A hydraulic travel motor sticks out on the inner side of each track of a small crawler, near the ground. It needs a shield against stones and stumps from below and behind. Sizes in mm from the motor's axle, x forward, z up:

- The motor's mounting plate, to which the shield is welded on edge, is rounded to a 122 radius behind and below. Its lower edge then runs straight to x = 156, z = -90, where an upright end plate begins.
- The shield spans 76 from the mounting plate to a removable cover.
- The motor's hoses rise from its top between x = -52 and 52. The space above them stays open from x = -85 to 69, where a roof plate begins that runs on to the end plate.
- The axle is 180 above ground, and 50 must stay free.
- Screw tabs for the cover are welded inside.
- 200 a year.

Stones come from below and behind, hoses leave at the top, so the shield is a band that is open above. One strip of 6 mm S355, 76 mm wide and about 441 mm long, is laser-cut and rolled. It needs no joint at the bottom, where it gets hit, and no press tool.

The outside follows the mounting plate's 122 mm radius over 149 degrees. It starts 44 degrees behind the top, at x = -85, which leaves the hoses their opening. From the lowest part it leaves the curve on a tangent and rises forward at 12.7 degrees for 132 mm to the end plate. An obstacle met from the front that passes under the end plate is thus led under the motor instead of catching on an edge. One that is higher is not: it strikes the upright end plate, whose lower edge falls from 180 - 90 = 90 mm above the ground at the cover to 78 mm at the mounting plate.

The lowest point is 180 - 122 = 58 mm above the ground, which keeps the 50 asked for.

The part in FreeCAD (millimetres):

```python
"""Guard band. The origin is on the motor's axle: x forward, y up (the brief's z), z across the band's width."""

import math
import FreeCAD as App
import Part
from FreeCAD import Vector

TRACK_X = 450  # middle of each track at full width
SPROCKET_Y = -580
FRAME_W = 136
FRAME_REAR = -409
WALL_X = TRACK_X - FRAME_W / 2  # face of the mounting plate, on which the band is welded
END_T = 15
END_Y = FRAME_REAR - END_T
GUARD_X = 306
GUARD_R = 122
GUARD_T = 6
GUARD_OPEN = 44
GUARD_W = WALL_X - GUARD_X
GUARD_REACH, GUARD_DROP = END_Y - SPROCKET_Y, 90  # the band's front end, from the axle
GUARD_RISE = 90 - math.degrees(math.atan2(GUARD_DROP, GUARD_REACH) + math.acos(GUARD_R / math.hypot(GUARD_REACH, GUARD_DROP)))
GUARD_RUN = math.sqrt(GUARD_REACH**2 + GUARD_DROP**2 - GUARD_R**2)


def polar(length, angle):
    return Vector(length * math.cos(math.radians(angle)), length * math.sin(math.radians(angle)), 0)


radii = (GUARD_R, GUARD_R - GUARD_T)
arcs = [Part.makeCircle(r, Vector(0, 0, 0), Vector(0, 0, 1), 90 + GUARD_OPEN, 270 + GUARD_RISE) for r in radii]
rear = [polar(r, 90 + GUARD_OPEN) for r in radii]
low = [polar(r, 270 + GUARD_RISE) for r in radii]
front = [p + polar(GUARD_RUN, GUARD_RISE) for p in low]
runs = [Part.makeLine(p, q) for p, q in zip(low, front)]

profile = Part.Wire([
    arcs[0],
    runs[0],
    Part.makeLine(front[0], front[1]),
    runs[1],
    arcs[1],
    Part.makeLine(rear[1], rear[0]),
])
band = Part.Face(profile).extrude(Vector(0, 0, GUARD_W))

result = band
Part.show(result)
```
